- Lid over the electronics in the middle of a five-fingered robot hand that stands palm up. It comes off to reach the fuses.
- It lies on a flat pentagonal plate, 150 mm from the centre to each side, and closes a 210 mm round opening at the centre.
- The plate has five M4 threads, each 125 mm from the centre toward the middle of a side.
- A finger base, 50 mm square, stands at each corner, its inner face 115 mm from the centre.
- Ten screw heads, 7 mm across and 4 mm high, stand on the plate 113.6 mm from the centre, 16.4° to either side of each corner's direction.
- People lean on the middle with up to 100 N.
- Dry laboratory; two a year.

The lid has to overlap a 105 mm radius yet stay inside the screw heads, which begin at 110 mm. A disc of 108 mm radius rests on nearly 3 mm of rim and clears the heads by 2 mm.

The threads lie further out, so five lobes, 53 mm wide, reach to 137 mm between the finger bases. Their roots are rounded to 8 mm.

In 3 mm 6061-T6, 100 N at the centre of a plate supported on the 105 mm radius gives about 0.3 mm of sag, which nobody will notice.

A laser cuts outline and holes from sheet, with no tooling for two a year. The mill then adds a 0.3 mm chamfer on the upper edge and counterbores, 8.5 mm wide. They are 1.5 mm deep, which leaves 1.5 mm under each screw head; the heads stay partly proud, since 3 mm cannot hide an M4 cap head.

The part in CadQuery (millimetres):

```python
"""Palm cover."""

import math

import cadquery as cq

FINGERS = 5
SECTOR = 360 / FINGERS
CLEAR = {2: 2.2, 2.5: 2.8, 3: 3.4, 4: 4.5}  # clearance holes
PALM_R, PALM_T = 108, 3
LOBE_W, LOBE_END, LOBE_CORNER, LOBE_ROOT, LOBE_SCREW_R = 53, 137, 10, 8, 125
LOBE_SINK_D, LOBE_SINK = 8.5, 1.5
LEAD_IN = 0.3  # chamfer on the upper edge


def is_root(edge):
    """An upright edge where a lobe leaves the round palm."""
    c = edge.Center()
    return abs(math.hypot(c.x, c.y) - PALM_R) < 0.01


# the first lobe lies along +x until the cover is turned into place
lobe = (
    cq.Workplane("XY")
    .box(LOBE_END, LOBE_W, PALM_T, centered=(False, True, False))
    .edges("|Z")
    .fillet(LOBE_CORNER)
)

cover = cq.Workplane("XY").circle(PALM_R).extrude(PALM_T)
for k in range(FINGERS):
    cover = cover.union(lobe.rotate((0, 0, 0), (0, 0, 1), k * SECTOR))

cover = (
    cover.edges("|Z")
    .filter(is_root)
    .fillet(LOBE_ROOT)
    .faces(">Z")
    .edges()
    .chamfer(LEAD_IN)
    .faces(">Z")
    .workplane(origin=(0, 0, PALM_T))
    .polarArray(LOBE_SCREW_R, 0, 360, FINGERS)
    .cboreHole(CLEAR[4], LOBE_SINK_D, LOBE_SINK)
)

result = cover.rotate((0, 0, 0), (0, 0, 1), 90 + SECTOR / 2)
```
